In a quick-acting switch, a gear pushes this plate to dead centre, and a spring then throws it on, clear of the gear. Angles are anticlockwise from the spring pin, seen from above.

- Pivot: a 20 mm post. A collar below and the gear above leave 12 mm, and the gear can rise 0.3 mm more.
- Spring pin: 12 mm, ground to 12.036, at 55 mm radius. It stands up for the spring's rod and down for the blades' crank.
- The spring pushes toward the post with up to 1,390 N. Its 36 mm seat starts 14 mm from the pin's centre and dips into the plate's level. The rod swings up to 69 degrees from the plate's radius.
- Two hardened dowels, 12.01 mm, at 33 mm radius and at 2.5 and 162.5 degrees, stand 8.5 mm up. The gear, 126 degrees wide, strikes them and needs 53 degrees of play.
- Worst load: 115 N m on one dowel.
- 1,500 a year, indoors.

Three pins must stand firmly in this plate, so it uses the full 12 mm between collar and gear. With the drive jammed, one dowel takes 115 N m / 0.033 m = 3.5 kN. In its 11.5 mm deep seat that gives a peak pressure of about 160 MPa, which S355 carries.

The pins are pressed in, and a laser-cut hole is too rough for that. The outline is laser-cut, and the holes are reamed: 11.97 mm for the dowels and 12 mm for the spring pin, about 0.04 mm of interference each. The pivot hole is 20.1 mm, so the plate turns freely on its post.

One arm carries the spring pin and a dowel, with 10 mm of steel between their holes. It tapers from a 25 mm radius at the hub to 12 mm round the pin. The spring's seat starts at 14 mm, so it clears the arm by 2 mm throughout its swing.

A second arm, 30 mm wide, carries the other dowel. The rest is left away, since the spring has to throw this mass.

The model, in build123d:

```python
"""Drive plate. Free on the post. The gear has 53 degrees of play between its dogs, so past dead centre it runs away from the handle.
Here the spring pin lies on -X, at 180 degrees, so the dowels lie at 182.5 and -17.5 degrees. The top face is at z = 0."""

from math import asin, cos, degrees, radians, sin
from build123d import *

THROW = 90
TEETH = 20
CUT_TEETH = 7
GEAR_BORE = 20.1
MAKE_AT, BREAK_AT = 79, 26                      # the handle's angles at dead centre, going on and going off
CRANK_R = 55
DRIVE_PIN = 12
DRIVE_T = 12
DOG_R, DOG_D, DOG_SEAT = 33, 12.01, 11.97       # an m6 dowel, and the undersize reamer for it
FROM_TOP = (Align.CENTER, Align.CENTER, Align.MAX)


def polar(radius, angle):
    return Vector(radius * cos(radians(angle)), radius * sin(radians(angle)))


SECTOR = 360 / TEETH * CUT_TEETH
DOG_LEAD = SECTOR / 2 + degrees(asin(DOG_D / 2 / DOG_R))
DOGS = [Pos(polar(DOG_R, 90 + THROW / 2 - handle + side * DOG_LEAD)) for handle, side in ((MAKE_AT, -1), (BREAK_AT, 1))]


def holes(d, places, depth=16):
    with Locations(*places):
        Cylinder(d / 2, depth, align=FROM_TOP, mode=Mode.SUBTRACT)


with BuildPart() as plate:
    with BuildSketch():
        with BuildLine():
            upper = Line(polar(25, 104), polar(12, 104) - (CRANK_R, 0))
            lower = Line(polar(25, -104), polar(12, -104) - (CRANK_R, 0))
            ThreePointArc(upper @ 0, (25, 0), lower @ 0)
            ThreePointArc(upper @ 1, (-CRANK_R - 12, 0), lower @ 1)
        make_face()
        SlotCenterPoint(DOGS[0].position / 2, DOGS[0].position, 30)
    extrude(amount=-DRIVE_T)
    holes(GEAR_BORE, [Pos()])
    holes(DOG_SEAT, DOGS)
    holes(DRIVE_PIN, [Pos(-CRANK_R, 0)])

result = plate.part
```
